The motor of a small gear drive lies at right angles to the gear shafts. This gear turns the corner and drives the next stage.

- It runs free on a fixed 2 mm steel pin at 4,000 rpm. Heights below are along the pin from the motor's axis, which crosses it.
- Motor pinion: 9 teeth, module 0.5, shifted out by 0.3 module, 5.7 mm over its tips, from 5.55 to 9.55 mm from the pin's axis. Reduction 3:1.
- Next wheel: 36 teeth, module 0.5, from -1.3 to 0.9 mm, on an axis 11.25 mm away; 4:1.
- A hub 4.6 mm in diameter turns on that second axis below the wheel.
- Case floor at -8.1 mm; another gear on the pin starts at 3.35 mm.
- Motor torque 2.5 mN·m at stall.
- Yearly need 4,000, greased for life.

A bevel pair would need its pinion set exactly along the motor's shaft. A crown gear takes a plain spur pinion and tolerates that error, so this is a 27-tooth crown with the next stage's 9-tooth pinion on the same side. Moulded in acetal, all teeth come from one half of the tool, and the gate is at the rim.

The crown's teeth run from 6.6 to 7.9 mm radius. Farther out they would come to a point: at 7.9 mm the tip is only 0.13 mm wide. The disc is 16.4 mm across and clears the neighbouring hub by 0.75 mm.

The mesh pushes the crown away from the motor's axis. A long hub below the disc therefore stands on the case floor, so the load itself keeps the mesh depth. It also makes the bore 11.3 mm long; with 0.12 mm of play on the pin the gear tilts by 0.6° at most. The pinion stops 0.15 mm under the next gear.

CAD program (FreeCAD, mm):

```python
"""Crown gear. Its long hub keeps it upright, and stands on the case's floor, where the tooth force holds it."""

from math import acos, cos, pi, radians, sin, tan
import FreeCAD as App
import Part
from FreeCAD import Vector

SIDES = (1, -1)  # left, right
LEAD_IN = 0.3
CASE_T = 18.8
CASE_FLOOR = 1.3
RUNNING_PLAY = 0.12
END_PLAY = 0.15
MODULE, PRESSURE_ANGLE, BACKLASH = 0.5, 20, 0.1
PINION_ADDENDUM, WHEEL_ADDENDUM, ROOT_CLEARANCE = 0.9, 1.2, 0.25  # in modules; with all play taken up the spur stages keep a contact ratio of 1.2
PINION_TEETH = 9
CROWN_TEETH = 27
PINION_SHIFT = 0.3
PIN_D = 2
CROWN_RADII = (6.6, 7.1, 7.6, 7.9)
CROWN_D, CROWN_BACK, CROWN_ADDENDUM = 16.4, -4.6, 1
THIRD_FACE = (3.35, 5.05)
GEAR_HUB_D = 4.6
CASE_INSIDE = CASE_T / 2 - CASE_FLOOR
CROWN_PINION_TOP = THIRD_FACE[0] - END_PLAY


def turned(corners):
    """A solid of revolution about z through corners (r, z)."""
    points = [Vector(r, 0, z) for r, z in corners]
    face = Part.Face(Part.makePolygon(points + points[:1]))
    return face.revolve(Vector(0, 0, 0), Vector(0, 0, 1), 360)


def involute(angle):
    return tan(angle) - angle


def half_tooth(teeth, shift, radius):
    """Half the angle that an involute tooth fills at this radius."""
    pitch, pressure = MODULE * teeth / 2, radians(PRESSURE_ANGLE)
    thickness = MODULE * (pi / 2 + 2 * shift * tan(pressure)) - BACKLASH / 2
    return thickness / (2 * pitch) + involute(pressure) - involute(acos(min(1, pitch * cos(pressure) / radius)))


def spur(teeth, shift):
    """The outline of a spur gear, with a tooth on +x. Pinions are shifted out, wheels in."""
    pitch = MODULE * teeth / 2
    own, mate = (PINION_ADDENDUM, WHEEL_ADDENDUM) if shift > 0 else (WHEEL_ADDENDUM, PINION_ADDENDUM)
    root, tip = pitch + MODULE * (shift - mate - ROOT_CLEARANCE), pitch + MODULE * (shift + own)
    base = max(root, pitch * cos(radians(PRESSURE_ANGLE)))

    def point(tooth, side, radius):
        angle = 2 * pi * tooth / teeth + side * half_tooth(teeth, shift, radius)
        return Vector(radius * cos(angle), radius * sin(angle), 0)

    outline = []
    for k in range(teeth):
        for side in SIDES:
            outline.append(Part.Arc(*[point(k, side, r) for r in (base, (base + tip) / 2, tip)]))
            if base > root:
                outline.append(Part.LineSegment(point(k, side, root), point(k, side, base)))
        outline.append(Part.LineSegment(point(k, -1, tip), point(k, 1, tip)))
        outline.append(Part.LineSegment(point(k, 1, root), point(k + 1, -1, root)))
    edges = Part.sortEdges([curve.toShape() for curve in outline])[0]
    return Part.Face(Part.Wire(edges))


def toothed(teeth, shift, low, high):
    return spur(teeth, shift).translated(Vector(0, 0, low)).extrude(Vector(0, 0, high - low))


def gear_bore(diameter, low, high):
    """A bore with a lead-in at its lower end."""
    return turned([(0, low), (diameter / 2 + LEAD_IN, low), (diameter / 2, low + LEAD_IN), (diameter / 2, high), (0, high)])


CROWN_ROOT = -MODULE * (PINION_TEETH / 2 + PINION_SHIFT + PINION_ADDENDUM + ROOT_CLEARANCE)
CROWN_TIP = -MODULE * (PINION_TEETH / 2 + PINION_SHIFT - CROWN_ADDENDUM)


def crown_tooth():
    """At each radius the rack that rolls on the pinion there."""
    sections = []
    for radius in CROWN_RADII:
        rolling = radius * PINION_TEETH / CROWN_TEETH
        slope = tan(acos(MODULE * PINION_TEETH / 2 * cos(radians(PRESSURE_ANGLE)) / rolling))
        half = pi * radius / CROWN_TEETH - rolling * half_tooth(PINION_TEETH, PINION_SHIFT, rolling) - BACKLASH / 2
        foot, top = (half - slope * (z + rolling) for z in (CROWN_ROOT, CROWN_TIP))
        corners = [(-foot, CROWN_ROOT), (foot, CROWN_ROOT), (top, CROWN_TIP), (-top, CROWN_TIP), (-foot, CROWN_ROOT)]
        sections.append(Part.makePolygon([Vector(radius, y, z) for y, z in corners]))
    return Part.makeLoft(sections, True, True)


disc = Part.makeCylinder(CROWN_D / 2, CROWN_ROOT - CROWN_BACK, Vector(0, 0, CROWN_BACK))
hub = Part.makeCone(GEAR_HUB_D / 2 - 0.1, GEAR_HUB_D / 2, CROWN_BACK + CASE_INSIDE, Vector(0, 0, -CASE_INSIDE))
tooth = crown_tooth()
teeth = [tooth.rotated(Vector(0, 0, 0), Vector(0, 0, 1), 360 * k / CROWN_TEETH) for k in range(CROWN_TEETH)]
pinion = toothed(PINION_TEETH, PINION_SHIFT, CROWN_ROOT, CROWN_PINION_TOP)

gear = disc.multiFuse([hub, pinion] + teeth).removeSplitter()
gear = gear.cut(gear_bore(PIN_D + RUNNING_PLAY, -CASE_INSIDE, CROWN_PINION_TOP)).removeSplitter()

result = gear
Part.show(result)
```
